The lowest panel of a model yacht's mainsail fills the space above the boom. Distances are aft of the mast's axis and heights above the deck's edge: the front edge is 5 mm aft, the lower corners lie at heights of 45 mm in front and 50 mm at the back, 274 mm aft, and the next panel is taped on at a height of 162 mm. Corner ties need 2 mm eyelets at (18, 51) and (267, 55.5), and a 0.6 mm cord ties the front edge to the mast at a height of 90. A patch of sailcloth is stuck over each lower corner, of 30 mm radius in front and 38 mm at the back, and a tape folded over the front edge covers 10 mm of each face. The sail should fill by about 12 mm to either side, under some 16 Pa of wind, in sun and water; 60 a year.

Sixteen pascals on about 300 cm² is only half a newton, so lightness counts for more than strength. I use coated ripstop polyester of 50 g/m², 0.1 mm thick, which makes this panel about 1.5 g. Being limp, it fills equally well on both tacks.

The belly comes from the cut. The panel is cut flat, with its upper edge rounded by half a percent of its length, about 1.3 mm in the middle. Taped at an even lap to the straight edge of the next panel, over a curved form, that round forces the cloth into a shallow curve of about 700 mm radius.

The upper edge stands 3 mm past the seam's line, half of a 6 mm lap. The eyelets' holes are 2 mm, with their middles more than 5 mm inside the edges and the patches doubling the cloth there, so it doesn't tear out. One 1.2 mm hole, 4.5 mm from the front edge, takes the mast tie.

CAD program (FreeCAD, mm):

```python
"""Main foot panel."""

from math import radians, sqrt, tan
import FreeCAD as App
import Part
from FreeCAD import Vector

LENGTH = 650
MAST_TOP = 1088
GOOSE_Z = 36
PIN_R = 9.5
HALYARD_X = 10
BAND_EYE = 5
MAIN_RISE = 1
MAIN_BANDS = {"tack": 9, "vang": 74, "adjuster": 79, "clew": 258}  # from the gooseneck's pin
CLOTH = 0.1
SEAM = 6
BROADSEAM = 0.005  # the round of a panel's upper edge, as a share of its length: taped at an even lap, it gives the sail its belly
TIE_REACH = 10
SAIL_HOLE = 1.2
EYELET_D = 2
MAIN_CAMBER, MAIN_LUFF, MAIN_TACK_Z = 700, 5, 45
MAIN_LEECH = [(274, 50), (242, 230), (195, 400), (145, 560), (93, 730), (46, 900), (14, 1045)]  # aft of the mast, height
MAIN_SEAMS, LUFF_TIES, LUFF_HOLE = (162, 398, 666), (90, 220, 350, 480, 610, 740, 860, 945, 1022), 9.5


def spot(place, *point):
    return place.multVec(Vector(*point))


MAIN_SPAR = App.Placement(Vector(PIN_R, 0, GOOSE_Z), App.Rotation(Vector(0, 1, 0), -MAIN_RISE))  # at the gooseneck's pin, from the mast's axis and the deck's edge: x aft along the boom
TIE_RISE = BAND_EYE + TIE_REACH  # from a boom's axis to the eye of a sail's corner
MAIN_CORNERS = [spot(MAIN_SPAR, MAIN_BANDS[corner], 0, TIE_RISE - lean) for corner, lean in (("tack", 0.4), ("clew", 0))]


def camber_centre(chord, radius):
    luff, clew = chord
    return (luff + clew) / 2, sqrt(radius ** 2 - ((clew - luff) / 2) ** 2)


MAIN_HEAD_EYE = (HALYARD_X, MAIN_LEECH[-1][1] - 7)
MAIN_EYELETS = [*((p.x, p.z) for p in MAIN_CORNERS), MAIN_HEAD_EYE]  # tack, clew and head: x, z


def main_outline():
    points = [Vector(x, 0, z) for x, z in MAIN_LEECH]
    leech = Part.BSplineCurve()
    leech.interpolate(points)
    edges = Part.makePolygon([points[-1], Vector(MAIN_LUFF, 0, MAIN_LEECH[-1][1]), Vector(MAIN_LUFF, 0, MAIN_TACK_Z), points[0]]).Edges
    return Part.Face(Part.Wire([leech.toShape(), *edges]))


def main_holes():
    holes = [(LUFF_HOLE, z, SAIL_HOLE / 2) for z in LUFF_TIES] + [(x, z, EYELET_D / 2) for x, z in MAIN_EYELETS]
    return [Part.makeCylinder(r, 120, Vector(x, -60, z), Vector(0, 1, 0)) for x, z, r in holes]


def cloth(outline, region, layer, thickness=CLOTH):
    """What lies within region of a sail's outline, cambered."""
    inner = MAIN_CAMBER + layer * CLOTH
    centre = Vector(*camber_centre((MAIN_LUFF, MAIN_CORNERS[1].x), MAIN_CAMBER), -10)
    sheet = Part.makeCylinder(inner + thickness, MAST_TOP, centre).cut(Part.makeCylinder(inner, MAST_TOP, centre))
    panel = outline.common(region).Faces[0]
    block = panel.extrude(Vector(0, 60, 0)).fuse(panel.extrude(Vector(0, -60, 0))).removeSplitter()
    return sheet.common(block).cut(main_holes())


seams = MAIN_SEAMS
k = 0
slant = 0

outline = main_outline()
low, high, rise = (-100, *seams)[k] - SEAM / 2, (*seams, MAST_TOP)[k] + SEAM / 2, LENGTH * tan(radians(slant))
top = [Vector(0, 0, high), Vector(LENGTH, 0, high + rise)]
if k < len(seams):
    top[1] = max((v.Point for v in outline.common(Part.makeLine(*top)).Vertexes), key=lambda p: p.x) + Vector(1, 0, rise / LENGTH)
along = top[1] - top[0]
middle = (top[0] + top[1]) * 0.5 + Vector(-along.z, 0, along.x) * BROADSEAM
upper = Part.Arc(top[0], middle, top[1]).toShape()
sides = Part.makePolygon([top[1], Vector(LENGTH + 1, 0, top[1].z), Vector(LENGTH + 1, 0, low + rise), Vector(0, 0, low), top[0]])
region = Part.Face(Part.Wire([upper, *sides.Edges]))

result = cloth(outline, region, k % 2)
Part.show(result)
```
